The nylon buckets on our rover's digging wheel need a hard edge on the side that slices into the bank as the rover drives on. Twelve buckets a rover, so 24 edges a year, and they will be replaced as they wear.

Datum: the inner corner of the bucket's mouth, on the outside of its 7 mm side wall; x runs back from the mouth, y outward from the wheel's axis. The wall is 91 mm high at the mouth, and its outer edge falls away by 62 mm over 120. That edge is rounded to 11 mm, so at the mouth the flat ends at about 80. It has 4.9 mm rivet holes at (15, 18) and (15, 54).

Soil is abrasive and dry. If one edge meets a stone, the rover's whole push, 1,705 N, can press it against the wall. The edge should lead the nylon by about 5 mm.

This edge takes wear and the odd stone, so it is a flat blade of hard 301 strip, 1.5 mm thick, laser-cut and then ground.

It stands 5 mm ahead of the mouth. The wall's flat backs 79 mm of the 93 mm edge, so with the full push spread along it, bending at the mouth is 6 × 1,705 × 5 / (79 × 1.5²) = 288 MPa. Soft stainless yields at about 205 and would fold; hard-rolled 301 has several times that in hand for a stone that meets only part of the edge. The outer 14 mm hangs free past the wall's rounding, and a stone that catches only this corner can still bend it. So the bucket must change: its outer edge should stay square for the first 25 mm behind the mouth, under the blade, and be rounded only from there. The flat then backs the blade out to 91 mm, and only the last 3 mm of the front corner hangs free.

The blade is 30 mm long, enough to reach past both rivets. Its outer end tapers from 94 to 77.5 mm, following the bucket's sloping back, and its front corner reaches 3 mm further out than the nylon mouth, so steel meets the soil first. A 25 degree bevel on the outside leaves a 0.3 mm land, which chips less than a knife edge.

The model, in OpenSCAD:

```openscad
// Side cutter. On the leading side, which slices the bank as the rover drives on

$fn = 96;

RIVET_HOLE = 4.9;
DIG_R = 390;
MOUTH_WIDE = 135;
MOUTH_HIGH = 95;
BUCKET_LONG = 120;
HEEL_TOP = 324;
LIP_LONG = 30;
LIP_PROUD = 5;
LIP_T = 1.5;
LIP_BEVEL = 25;
LIP_LAND = 0.3;
CUTTER_RIVETS = [18, 54];

CUTTER_HOLES = [for (y = CUTTER_RIVETS) [LIP_LONG / 2, y]];

// Round holes in the sketch.
module pierce(d, points) {
    difference() {
        children();
        for (p = points)
            translate(p) circle(d = d);
    }
}

// Hard strip whose bevelled edge stands ahead of the bucket's mouth.
module blade(corners, holes) {
    difference() {
        linear_extrude(LIP_T)
            pierce(RIVET_HOLE, holes)
                polygon(corners);
        translate([-LIP_PROUD, 0, LIP_LAND])
            rotate([0, -LIP_BEVEL, 0])
                translate([-LIP_LONG / 2, -MOUTH_WIDE, 0])
                    cube([LIP_LONG, 2 * MOUTH_WIDE, 2 * LIP_T]);
    }
}

high = MOUTH_HIGH - 1;
taper = LIP_LONG * (DIG_R - HEEL_TOP) / BUCKET_LONG;

blade([
    [-LIP_PROUD, 1],
    [LIP_LONG - LIP_PROUD, 1],
    [LIP_LONG - LIP_PROUD, high - taper],
    [-LIP_PROUD, high]
], CUTTER_HOLES);
```
